This part joins two drives in a walking robot's hip: the roll drive turns it, and it carries the yaw drive. Datum: the upright yaw axis at the height of the roll axis.

- Roll drive: output face 60 mm behind, facing forward. Pilot 56 × 1.5 mm, six M5 on a 33 mm circle, a 5 mm dowel 16.5 below the axis.
- Yaw drive: upright, output down. Its 98 mm body seats 27 below the datum; its 84 mm nose reaches down 10.3 from there. Twelve M3 on a 92 mm circle.
- The next bracket turns 38 below the datum.
- The raised thigh passes in front, its sides 50.5 mm to either side of the yaw axis: stay within 55 mm of the axis there, and within 50 mm lower than 30 below the datum.
- A cable leaves the roll drive's centre, runs up and over to the yaw drive, and needs tying.
- Peak torques: 353 N m pitching, 206 roll, 206 yaw.
- 200 a year.

Pitching is the hard case: 353 N m has to get from a level seat under the yaw drive to an upright face behind it. A plain L would bend at its corner. So a wall 47 mm high wraps the rear half of the yaw drive and stands on a 10 mm plate that takes the nose. The wall clears the drive by 0.6 mm. It is 4.4 mm thick at its thinnest and 10.4 behind the drive, or 8.9 where the roll flange sinks into it.

The M5 heads sink into the wall from inside, over 4.5 mm of metal. If the joint pries over the wall's upper edge, 20 mm above the axis, the worst screw sees about 3.8 kN.

In front the plate is cut back to a 50 mm radius for the thigh. A 10 mm slot leads the cable up between two lugs that hold its tie.

It is milled from a 7075-T6 block in four set-ups; 200 a year would hardly carry a forging die.

CAD program (build123d, mm):

```python
"""Hip roll bracket. z counts from the ground: the brief's datum is at (0, 0, 975). The front is -y."""

import math
from types import SimpleNamespace
from build123d import *

HIP_ROLL_Z = 975
X, Y, Z = Vector(1, 0, 0), Vector(0, 1, 0), Vector(0, 0, 1)
TOP = Plane.XY
CLEAR = {2: 2.2, 2.5: 2.7, 3: 3.4, 4: 4.5, 5: 5.5, 6: 6.6}
COUNTERBORE = {2: 4.4, 2.5: 5.1, 3: 6.2, 4: 7.8, 5: 9.2, 6: 10.6}


def polar(r, angle, u=0, v=0):
    return u + r * math.cos(math.radians(angle)), v + r * math.sin(math.radians(angle))


def circle_of(d, count, start=0):
    return [polar(d / 2, start + 360 * k / count) for k in range(count)]


def both(*points):
    """The points, then their mirror images across u = 0 in reverse order."""
    return [*points, *((-p[0], *p[1:]) for p in reversed(points))]


def outline(*corners, bevelled=False):
    """A face through corners (u, v) or (u, v, radius); bevelled, the third number is a chamfer."""
    ends, edges = [], []
    for k, corner in enumerate(corners):
        p = Vector(*corner[:2])
        a, b = ((Vector(*corners[i % len(corners)][:2]) - p).normalized() for i in (k - 1, k + 1))
        r, half = corner[2] if len(corner) > 2 else 0, math.radians(a.get_angle(b)) / 2
        back = r if bevelled else r / math.tan(half)
        ends.append((p + a * back, p + b * back))
        if r:
            edges.append(Edge.make_line(*ends[-1]) if bevelled else Edge.make_three_point_arc(ends[-1][0], p + (a + b).normalized() * (r / math.sin(half) - r), ends[-1][1]))
    return Face(Wire(edges + [Edge.make_line(ends[k - 1][1], ends[k][0]) for k in range(len(ends))]))


def wrap(*circles):
    """A face wrapped anticlockwise round circles (u, v, radius); a negative radius is a hollow."""
    lines = []
    for (u, v, r), (u2, v2, r2) in zip(circles, circles[1:] + circles[:1]):
        out = math.degrees(math.atan2(v2 - v, u2 - u) - math.acos((r - r2) / math.hypot(u2 - u, v2 - v)))
        lines.append((polar(r, out, u, v), polar(r2, out, u2, v2), out))
    edges = [Edge.make_line(a, b) for a, b, _ in lines]
    for k, (u, v, r) in enumerate(circles):
        sweep = (lines[k][2] - lines[k - 1][2]) % math.copysign(360, r)
        if r and 0.01 < abs(sweep) < 359.99:
            edges.append(Edge.make_three_point_arc(lines[k - 1][1], polar(r, lines[k - 1][2] + sweep / 2, u, v), lines[k][0]))
    return Face(Wire(edges))


def disc(d, u=0, v=0):
    return Face(Wire.make_circle(d / 2, Plane((u, v, 0))))


def oblong(u0, u1, v0, v1, r=0):
    return outline((u0, v0, r), (u1, v0, r), (u1, v1, r), (u0, v1, r))


def slot(a, b, width):
    return wrap((*a, width / 2), (*b, width / 2))


def pad(on, face, a, b, mode=Mode.ADD):
    """Extrudes a sketch, or several, from depth a to depth b."""
    extrude([on.offset(a) * f for f in (face if isinstance(face, list) else [face])], amount=b - a, dir=on.z_dir, mode=mode)


def pocket(on, face, a, b):
    pad(on, face, a, b, Mode.SUBTRACT)


def holes(on, points, d, a, b):
    pocket(on, [disc(d, *p) for p in points], a, b)


def screw_holes(on, points, d, top, seat, bottom):
    """Clearance holes, counterbored from top down to seat."""
    holes(on, points, CLEAR[d], top, bottom)
    if seat != top:
        holes(on, points, COUNTERBORE[d], top, seat)


PILOT, BEARING_TOP, BOARD, LID = 1.5, -3, 1.6, 1.5
PHASE_ANGLES = (250, 270, 290)
MAGNET = 3.5
MAGNET_GAP = 3.5


def drive_size(**sizes):
    """Adds the heights of the stack to a drive's sizes."""
    D = SimpleNamespace(**sizes)
    D.face = -1 - D.plate
    D.gear_top = BEARING_TOP - D.bearing[2]
    D.split = D.gear_top - PILOT
    D.gear_end = D.gear_top - D.gear_length
    D.shield_end = D.gear_end - 2
    D.coil_top = D.shield_end - 1.5
    D.coil_end = D.coil_top - D.coils
    D.stack_top = D.coil_top - (D.coils - D.stack) / 2
    D.stack_end = D.stack_top - D.stack
    D.back = D.coil_end - 2.5
    D.end = D.back - BOARD - D.plug_room - LID
    D.cup_end = D.back + 4
    D.magnet_seat = D.back + MAGNET_GAP + MAGNET
    D.lip = D.bearing[1] - 6
    D.collar = D.band / 2 + 1.5  # the least radius of a link round it
    D.sun = D.ball[0] + 5
    D.sun_top = D.gear_top - 3
    D.journals = (D.gear_end - D.ball[2], D.cup_end + 5.5)
    D.mount_holes = [polar(D.mount_circle / 2, quarter + a) for quarter in range(0, 360, 90) for a in D.mount_angles]
    D.output_holes = [polar(D.output_circle / 2, s * a) for s in (1, -1) for a in D.screw_angles]
    D.lugs = circle_of(D.gear, 4)
    D.dowel_holes = [polar(D.output_circle / 2, a) for a in D.dowel_angles]
    D.cover_holes = circle_of((D.outer + D.stator) / 2, D.cover_count, 135)
    D.phases = [polar((D.stator + D.air) / 4, a) for a in PHASE_ANGLES]
    D.sockets = {"J1": (D.mouth, 0, 0), "J2": (-D.inner_mouth, 0, 0), "J3": (0, -D.mouth, -90)}
    D.mount_seat = -1.2 - D.mount_screw
    D.cover_seat = max(D.end + D.cover_screw, D.back - 10.5)
    return D


SMALL = drive_size(name="Small", outer=72, band=72, nose=58, plate=8, flange=36, bearing=(30, 55, 10), rollers=(41.5, 3.8), gear=60, gear_length=17, ring=54, planets=0, ratio=100, ball=(15, 24, 5), tube=10, seal=14,
                   stator=64, stack=10, coils=16, air=49, rotor=40, rim=1.8, slots=18, plug_room=9.2, mouth=24, inner_mouth=18, peg=4.6, pegs=(0,), notch=12,
                   mount_circle=66, mount_angles=(15, 75), mount_screw=3, mount_length=20, output_circle=22, screw_angles=(60, 140), output_screw=4, dowel=(4, 14), dowel_angles=(100, 180, 260), way=7,
                   cover_count=2, cover_screw=2, rated=55, peak=119, speed=240)
MEDIUM = drive_size(name="Medium", outer=94, band=98, nose=84, plate=10, flange=56, bearing=(50, 80, 13), rollers=(64, 4.9), gear=82, gear_length=17, ring=75, planets=5, ratio=60, ball=(25, 37, 7), tube=18, seal=24,
                    stator=85, stack=17, coils=24, air=63, rotor=51, rim=2.2, slots=18, plug_room=15, mouth=36, inner_mouth=21, peg=6.6, pegs=(-4.2, 4.2), notch=17,
                    mount_circle=92, mount_angles=(15, 45, 75), mount_screw=3, mount_length=20, output_circle=33, screw_angles=(45, 90, 135), output_screw=5, dowel=(5, 16), dowel_angles=(180,), way=10,
                    cover_count=4, cover_screw=2.5, rated=95, peak=206, speed=240)
TIE_HOLE = 3.5


def housing_seat(D, on):
    """In a link that carries a drive: the bore for its nose, and its screws."""
    holes(on, [(0, 0)], D.nose, D.face, -1)
    screw_holes(on, D.mount_holes, D.mount_screw, -1, D.mount_seat, D.face)


def output_seat(D, on, thick, seat, reach, tie_at=None):
    """In a link that a drive turns: pilot, screws, dowel, and the cable's way out to reach. Beside the way, a hole at tie_at takes a cable tie, which lies sunk toward the drive."""
    holes(on, [(0, 0)], D.flange, 0, PILOT)
    screw_holes(on, D.output_holes, D.output_screw, thick, seat, 0)
    holes(on, D.dowel_holes, D.dowel[0] + 0.02, 0, thick)
    if reach:
        pocket(on, slot((0, 0), (reach, 0), D.way), 0, thick)
        if D is not SMALL:
            holes(on, [(0, 0)], D.tube - 2, 0, thick)
    if tie_at:
        holes(on, [tie_at], TIE_HOLE, 0, thick)
        pocket(on, slot((tie_at[0], 0), tie_at, 6.6), 0, PILOT)


def station(D, at, out, first, second, way, thick, seat=None, reach=0, tie_at=None):
    """Where a drive stands: its output face and direction, its two side sockets, the cable's way in the driven link, and that link's thickness."""
    at, first, second = Vector(at), Vector(first).normalized(), Vector(second).normalized()
    return SimpleNamespace(D=D, at=at, out=out, first=first, second=second, way=way, seat=seat or thick, thick=thick, tie_at=tie_at,
                           carry=lambda: housing_seat(D, Plane(at, first, out)), turn=lambda: output_seat(D, Plane(at, way, out), thick, seat or thick, reach, tie_at))


ROLL_Y = 60
HIP_YAW_Z = 937
HIP_ROLL = station(MEDIUM, (0, ROLL_Y, HIP_ROLL_Z), -Y, -X, -Z, Z, 20, 6, 40)
HIP_YAW = station(MEDIUM, (0, 0, HIP_YAW_Z), -Z, Y + X, Y - X, Y, 11, 5.5, 45, (31, 9.5))
HIP_RIM, CRADLE = MEDIUM.band / 2 + 1, MEDIUM.band / 2 + 5  # radii before and behind an upright drive
HIP_TIE_Y = 54


def yaw_cradle(plate, wall):
    """The plate that carries an upright drive, and the wall that wraps its rear half: a deep section against pitching. Each lies between two heights."""
    pad(TOP, wrap((0, 0, CRADLE), *both((30, ROLL_Y, 0))), min(*plate, *wall), max(*plate, *wall))
    pocket(TOP, [disc(MEDIUM.band + 1.2), oblong(-60, 60, -60, 0)], *wall)


low = HIP_YAW_Z + 1
with BuildPart() as part:
    yaw_cradle((), (low + 7, 995))
    pad(TOP, wrap((0, 0, HIP_RIM), *both((CRADLE, 0, 0))), low + 7, low + MEDIUM.plate)
    pad(TOP, wrap((0, 0, HIP_RIM), *both((30, ROLL_Y, 0))), low, low + MEDIUM.plate)  # the raised thigh passes this rim
    pad(TOP, oblong(-11, 11, HIP_TIE_Y - 3, HIP_TIE_Y + 3, 2), 995, 1006)  # the cable's way parts it into two lugs for a tie
    HIP_ROLL.turn()
    HIP_YAW.carry()

result = part.part
```
